Six driven wheels carry a bomb disposal robot, and this part joins each wheel to its axle. 180 are needed a year.

Positions are in mm outward from the start of the axle's hexagon.
- Axle: a steel hexagon, 27.025 across flats and 31 over its turned corners, from 0 to 27.5, the last 2.5 chamfered, with an M8 thread in its end. Behind 0 it is round, 31 across, which leaves a shoulder for the part to seat on. No play is allowed.
- Torque: 60 N m steady, 130 N m peak, both ways. The wheel may carry 1.7 kN.
- Wheel: two discs, together 6 thick, with a 96.4 bore and three 9 mm holes on 112 for M8 bolts. Their inner face lies at 13 and is flat out to 138 diameter.
- End cap: 52 diameter, seated at 28, with five M4 screws on 40 and one into the axle.
- A fixed bearing housing ends at −1.
- The part must come off the axle with a simple puller. Mud, rain and road salt.

The hub must pass 130 N m without play and still come off in a workshop. A 27 mm hexagon is broached through it and pressed on the axle. The peak pressure at the edges of the flats is 130,000 / (2 × 25 × 7.6²) = 45 MPa, which 7075-T6 carries easily at a third of steel's weight.

The blank is turned in two chuckings. A 130 mm disc, 13 mm thick, backs the wheel within its flat seat. A 96 mm pilot, 8 mm high, reaches through both wheel discs and centres them, so the bolts only clamp. Beyond it the hub tapers to a 56 mm face for the cap.

The three M8 threads run through the full 13 mm, 1.6 diameters. With the wheel off, the same threads take a puller. Five M4 threads, 10 mm deep, hold the cap, whose centre screw keeps the hub on the axle. Anodising protects it from salt, but the hexagon is plugged meanwhile: a coat 0.02 mm thick would grow by 0.01 on each flat and take the press fit from 0.025 to 0.045. The bare hexagon is greased before it goes on the axle, to keep salt water out.

The model, in CadQuery:

```python
"""Hub. z runs outward along the axle, and the start of its hexagon, the brief's 0, is at z = 258."""

import math
import cadquery as cq

PITCH = {3: 0.5, 4: 0.7, 5: 0.8, 6: 1, 8: 1.25, 10: 1.5, 12: 1.75}
HUB_HEX = (27, 31)
HUB_START, HUB_END, HUB_D, HUB_PILOT = 258, 286, 130, 96
WHEEL_BOLTS = (3, 112, 90)
CAP_SCREWS = (5, 40, 18)
CAP_D = 52
RIM_WEB = 274
RIM_T = 3


def circle_of(plane, count, diameter, start=0):
    return plane.polarArray(diameter / 2, start, 360, count)


def tapped(body, thread, plane, spots, depth):
    """Blind threads, drilled three pitches deeper."""
    drill = round(thread - PITCH[thread] + 0.01, 1)
    body = circle_of(body.copyWorkplane(plane), *spots).hole(thread, depth)
    return circle_of(body.copyWorkplane(plane), *spots).hole(drill, depth + 3 * PITCH[thread])


def make_hub_blank():
    face = RIM_WEB - RIM_T
    hub = (
        cq.Workplane("XZ")
        .polyline([
            (0, HUB_START),
            (HUB_D / 2, HUB_START),
            (HUB_D / 2, face),
            (HUB_PILOT / 2, face),
            (HUB_PILOT / 2, face + 8),
            ((CAP_D + 4) / 2, HUB_END),
            (0, HUB_END),
        ])
        .close()
        .revolve(360, (0, 0, 0), (0, 1, 0))
        .edges(cq.selectors.RadiusNthSelector(-1))
        .chamfer(1)
    )
    hub = circle_of(hub.copyWorkplane(cq.Workplane("XY", origin=(0, 0, face))), *WHEEL_BOLTS).hole(8)
    return tapped(hub, 4, cq.Workplane("XY", origin=(0, 0, HUB_END)), CAP_SCREWS, 10)


# drawn on by a stud in the axle's end, and pulled off by the wheel bolts' threads
hexagon = (
    cq.Workplane("XY", origin=(0, 0, HUB_START))
    .polygon(6, HUB_HEX[0] / math.cos(math.pi / 6))
    .extrude(HUB_END - HUB_START)
)

result = make_hub_blank().cut(hexagon)
```
